A small dispensing head runs along a channel rail, pulled by a chain. The rail's rear end needs a housing that holds the chain's motor and joins it to the rail.

Datum: underside and rear end of the rail.

- Rail: 23 mm wide, 19 mm high, with a 5 mm floor.
- A vertical M3 screw comes down through the rail's floor on its centre line, 5.5 mm in from the end.
- Sprocket axis: vertical, 18 mm beyond the rail's end. The sprocket occupies 5.5 to 12 mm above the rail's underside; the chain round it is 13 mm across.
- Motor below: 28 mm square, 22 mm pilot 2 mm high, M2.5 threads on a 23 mm square, 5 mm shaft 18 mm long from its face.
- Chain pull up to 30 N.
- The head overhangs the housing 20 mm above the rail's underside, and stops 9 mm before the rail's end.
- A support plate along one side of the rail ends 19 mm before the rail does.
- Splashes of buffer. 1,200 a year.

Start from the shaft. It is 18 mm long and the sprocket's top is 12 mm above the rail, so the motor's face belongs 6 mm below the rail's underside. That sets the floor at 6 mm, enough for an M3 thread that clamps the rail.

The block is 50 × 34 × 25 mm, milled from acetal, which resists the fluids and tolerates a rubbing chain. Apart from the shallow pilot seat below and a drain drilled across, all cuts come from above.

A pocket 23.2 mm wide takes the rail's end and keeps it in line. A second pocket, 17 mm wide and equally deep, gives the chain 2 mm on each side as it turns round the sprocket. The top is level with the rail, 1 mm under the head.

Two M2.5 screws on a diagonal run down through the full height to the motor. Two are enough for 30 N, because the 22.2 mm seat takes the side pull. On a 1 mm cover, their heads stand 3.5 mm above the top, but the dispensing head stops 13 mm short of them. The block begins 14 mm before the rail's end, clear of the support plate.

The 6.5 mm hole leaves 0.75 mm all round the shaft. Flush with an undrained floor, it would let buffer from the rail and the chain run into the motor. So a collar 8.5 mm across and 3 mm high stands round the hole, 2.5 mm below the sprocket, and a 3 mm drain runs through both side walls in the 3 mm gap behind the rail's end. It cuts 0.5 mm into the floor, so that the pocket empties, and comes out 3 mm outside the motor's sides.

The pocket is open above, and a splash there could still follow the sprocket and the shaft down. That takes a cover, a piece of its own, which is asked of the designer of the rail assembly: 1 mm stainless sheet, 36 × 34 mm, from the rail's end to the rear of the block, with two 2.9 mm holes for the motor screws. Its top is level with the head's underside, but the head stops 9 mm before it. Screws 30 mm long enter the motor by 30 − 25 − 1 = 4 mm. They go in last, after the chain and the cover.

The part in CadQuery (millimetres):

```python
"""Rail housing. x runs toward the rear and z up; the rail's rear end is at x = 549, its centre line at y = -72.5 and its underside at z = 180."""

import cadquery as cq

CLEAR = {2.5: 2.9, 3: 3.4, 4: 4.5, 5: 5.5, 6: 6.6, 8: 9}  # clearance holes, ISO 273
TRACK_V, TRACK_W, TRACK_U = -72.5, 180, (90, 549)  # the rail's centre line, its underside and its two ends
TRACK_POSTS = (96.5, 543.5)
SPROCKET_U = 567


def block(u0, u1, width, radius, start, end):
    """A block on the rail's centre line, from u0 to u1 and from start to end in z, with rounded upright edges."""
    return (
        cq.Workplane("XY", origin=(u0, TRACK_V, start))
        .box(u1 - u0, width, end - start, centered=(False, True, False))
        .edges("|Z")
        .fillet(radius)
    )


def bulk_motor_screws():
    return [(SPROCKET_U - 11.5, TRACK_V - 11.5), (SPROCKET_U + 11.5, TRACK_V + 11.5)]


top = TRACK_W + 19
bottom = cq.Workplane("XY", origin=(0, 0, TRACK_W - 6))

housing = (
    block(535, 585, 34, 3, TRACK_W - 6, top)
    .cut(block(525, TRACK_U[1] + 3, 23.2, 2.1, TRACK_W, top))
    .cut(block(540, SPROCKET_U + 8.5, 17, 8, TRACK_W, top))
)

# a collar keeps buffer out of the shaft's hole
collar = cq.Workplane("XY", origin=(SPROCKET_U, TRACK_V, TRACK_W)).circle(8.5 / 2).extrude(3)
housing = housing.union(collar)

# drain, through both side walls
drain = (
    cq.Workplane("XZ", origin=(TRACK_U[1] + 1, TRACK_V, TRACK_W + 1))
    .circle(3 / 2)
    .extrude(17, both=True)
)
housing = housing.cut(drain)

housing = (
    housing
    .cut(bottom.moveTo(SPROCKET_U, TRACK_V).circle(6.5 / 2).extrude(25))
    .cut(bottom.moveTo(SPROCKET_U, TRACK_V).circle(22.2 / 2).extrude(2.2))  # NEMA 11
    .cut(bottom.pushPoints(bulk_motor_screws()).circle(CLEAR[2.5] / 2).extrude(25))
    .cut(bottom.moveTo(TRACK_POSTS[1], TRACK_V).circle(3 / 2).extrude(6))
)

result = housing
```
